- Carries the four sockets on the back of a robot's shoulder box.
- Datum: panel centre, seen from behind.
- Power inlet, 22 × 11 mm, at (0, −7), M2.5 threads 15 mm to each side.
- USB-C socket, 13 × 7 mm, at (0, 11), threads 11 mm to each side.
- Two coaxial sockets, 9.5 mm square, at (±35, 0), threads 9 mm above and below.
- All sockets sit behind the panel and reach through it; their threads are 4 mm deep.
- The box's rear sheet has an opening 81 mm wide and 34 mm high, with M3 nuts at (±43, ±15.5).
- Pulling out the power plug takes up to 60 N.
- 120 a year, dry rooms.

Four socket openings and twelve screw holes in a flat piece suit the laser, so I cut it from DC01 sheet and powder coat it.

At 95 × 40 mm it overlaps the opening by 7 mm at the ends and 3 mm above and below. Each socket gets a cut-out 0.4 mm larger than its body, so the coat doesn't jam it.

Thickness follows from the pull. Between screws 86 mm apart, 60 N bends the middle with 60 × 86 / 4 = 1,290 N mm. The inlet and USB openings leave only 21 mm of width there. At 2 mm that gives about 90 MPa, which this soft steel takes; 1.5 mm would see 160. At 2 mm, an M2.5 × 5 screw still finds 3 mm of the 4 mm thread.

CAD program (build123d, mm):

```python
"""Connector panel. The origin is 10 mm above the panel's centre, on its inner face; z is up and +y points out of the box."""

from collections import namedtuple
from build123d import *

CLEAR = {2: 2.4, 2.5: 2.9, 3: 3.4, 4: 4.5, 5: 5.5, 6: 6.6, 8: 9}
PANEL, PANEL_T, PANEL_Z = (95, 40), 2, -10
PANEL_SCREWS = [(x, PANEL_Z + z) for x in (-43, 43) for z in (-15.5, 15.5)]
Socket = namedtuple("Socket", "w h proud deep screws")
INLET, INLET_AT = Socket(22, 11, 0.5, 16, [(-15, 0), (15, 0)]), [(0, -17)]  # XT90
USB, USB_AT = Socket(13, 7, 0.5, 12, [(-11, 0), (11, 0)]), [(0, 1)]  # USB-C
VIDEO, VIDEO_AT = Socket(9.5, 9.5, 8, 12, [(0, -9), (0, 9)]), [(-35, PANEL_Z), (35, PANEL_Z)]  # FAKRA
Y = Vector(0, 1, 0)
CUT = Mode.SUBTRACT


def at_y(y):
    """Sketched in x and z; it extrudes toward -y."""
    return Plane.XZ.offset(-y)


def on_y(y, points):
    return [(x, y, z) for x, z in points]


def posts(feet, way, d, length, mode=Mode.ADD):
    with Locations(*[Plane(p, z_dir=way) for p in feet]):
        Cylinder(d / 2, length, align=(Align.CENTER, Align.CENTER, Align.MIN), mode=mode)


def drill(mouths, way, d, depth):
    posts(mouths, way, d, depth, CUT)


with BuildPart() as panel:
    with BuildSketch(at_y(0)):
        with Locations((0, PANEL_Z)):
            RectangleRounded(*PANEL, 3)
        for socket, places in ((INLET, INLET_AT), (USB, USB_AT), (VIDEO, VIDEO_AT)):
            with Locations(*places):
                RectangleRounded(socket.w + 0.4, socket.h + 0.4, 1, mode=CUT)
                with Locations(*socket.screws):
                    Circle(CLEAR[2.5] / 2, mode=CUT)
    extrude(amount=-PANEL_T)
    drill(on_y(0, PANEL_SCREWS), Y, CLEAR[3], PANEL_T)

result = panel.part
```
